- Carries the drive from a differential to a swinging drive shaft in a toy truck.
- Datum: centre of the drive shaft's inner ball; z points outward along the axle.
- Inner end: the bore of a side gear, z -17.9 to -13.9, 4.91 mm round with two flats 3.91 apart. It must stay tight there.
- From the gear to z -7.5 it runs through a 5.2 mm hole in the differential's hub. The bush round the hub has an 8 mm bore and ends at z -7.4.
- Outer end: a 5.4 mm ball with two 2 mm pins, 8.6 from tip to tip, on a 4 mm shank that swings 15 degrees any way, all moulded in nylon with 30% glass. The ball needs some freedom along z.
- 0.215 N m at worst, 2,030 rpm.
- Little grease, some grit; 400,000 a year.

Pins sliding in slots with little grease suit acetal, and moulding forms slots, flats and bore in one shot. The cup is 9 mm across with a 5.6 mm bore for the ball. Two slots 2.25 wide run out to the mouth, so the shaft slips in endwise. Each pin pushes with 215 / (2 x 3.55) = 30 N over 1.5 mm of its length. A round pin touches a flat wall only on a narrow strip: with moduli of 2,800 MPa for acetal and 6,000 for the nylon it is 0.22 mm wide, which gives 30 / (1.5 x 0.22) = 91 MPa on average and 116 at its middle. Acetal yields at some 65 MPa, and under such a line at about 1.8 times that, 117 MPa. So there is no margin at the worst torque: the pins will bed into the slot walls, and some slack must be expected.

At 15 degrees the shank needs a radius of 2.8 mm at the mouth; a flare opens it to 3.6.

The stem is 5 mm round with flats 4 apart, 0.09 larger than the gear's bore, so it presses in and the flats carry the torque. Even a 4 mm round with a 1.6 mm core would see only 18 MPa. A thin core up the stem prevents sink marks. If it stopped at the gear, at z -13.9, the flatted end beyond it would be solid, 4 mm thick, and could sink just where it must be tight. So the core runs on to z -16.3, where it is still 1.5 mm across; it leaves 1.2 mm of wall under the flats, 1.7 under the round sides and 1.5 at the end. The gate lies in the middle of the stem's end, from where the melt runs evenly round so slender a core. The heel is 6.8 mm across, less than the bush's bore, and stops 0.3 mm from the end of the hub.

The part in CadQuery (millimetres):

```python
"""Output cup."""

import math
import cadquery as cq

INNER_X = 19.5
LEAD_IN = 0.4
GAP = 0.2  # end play at each end of the differential's bush
DIFF_BUSH = (8, 12, 3.5, 14, 1)
CASE_SHOULDER = 8.4
BUSH_X = CASE_SHOULDER + GAP
CUP_HEEL = BUSH_X + DIFF_BUSH[2] + GAP - INNER_X
SIDE_BACK = 5.6
STEM = 5
STEM_FLATS = 4
CUP_D, CUP_BORE, CUP_MOUTH, CUP_FLOOR, CUP_SLOT = 9, 5.6, 2.8, 3.1, 2.25


def turned(profile):
    """A profile of (r, z) turned about z."""
    return cq.Workplane("XZ").polyline(profile).close().revolve(360, (0, 0), (0, 1))


def flatted(d, flats, z0, z1):
    blank = cq.Workplane("XY", origin=(0, 0, z0))
    return blank.circle(d / 2).extrude(z1 - z0).intersect(blank.rect(flats, 2 * d).extrude(z1 - z0))


def cup_profile(s, mouth=CUP_MOUTH, flare=CUP_MOUTH - 1, angle=39):
    """The bore of a cup that opens toward s, as (r, z); from flare to its mouth it widens at the angle."""
    r = CUP_BORE / 2
    return [(0, -s * CUP_FLOOR), (r - 1.2, -s * CUP_FLOOR), (r, -s * (CUP_FLOOR - 1.4)), (r, s * flare),
            (r + (mouth - flare) * math.tan(math.radians(angle)), s * mouth), (0, s * mouth)]


def cup_hollow():
    """All that is cut from an output cup: its bore, the slot for the drive shaft's pins and a core against sink, which stops 1.5 from the stem's end."""
    slot_floor = -CUP_FLOOR - 0.3
    slot = (cq.Workplane("XY", origin=(0, 0, slot_floor))
            .rect(2 * CUP_D, CUP_SLOT).extrude(CUP_MOUTH - slot_floor))
    core_end = 3.2 - INNER_X
    core_r = 2.1 / 2
    core = turned([(0, core_end), (core_r + core_end * math.tan(math.radians(1)), core_end), (core_r, 0), (0, 0)])
    return [turned(cup_profile(1)), slot, core]


cup = (
    turned([(0, SIDE_BACK - INNER_X), (STEM / 2, SIDE_BACK - INNER_X), (STEM / 2, CUP_HEEL), (STEM / 2 + 0.9, CUP_HEEL), (STEM / 2 + 0.9, CUP_HEEL + 1.2),
            (CUP_D / 2, -CUP_FLOOR - 1.6), (CUP_D / 2, CUP_MOUTH), (0, CUP_MOUTH)])
    .union(flatted(STEM, STEM_FLATS, 1.7 - INNER_X, SIDE_BACK - INNER_X))
    .faces("<Z").edges().chamfer(LEAD_IN)
)
for hollow in cup_hollow():
    cup = cup.cut(hollow)

result = cup
```
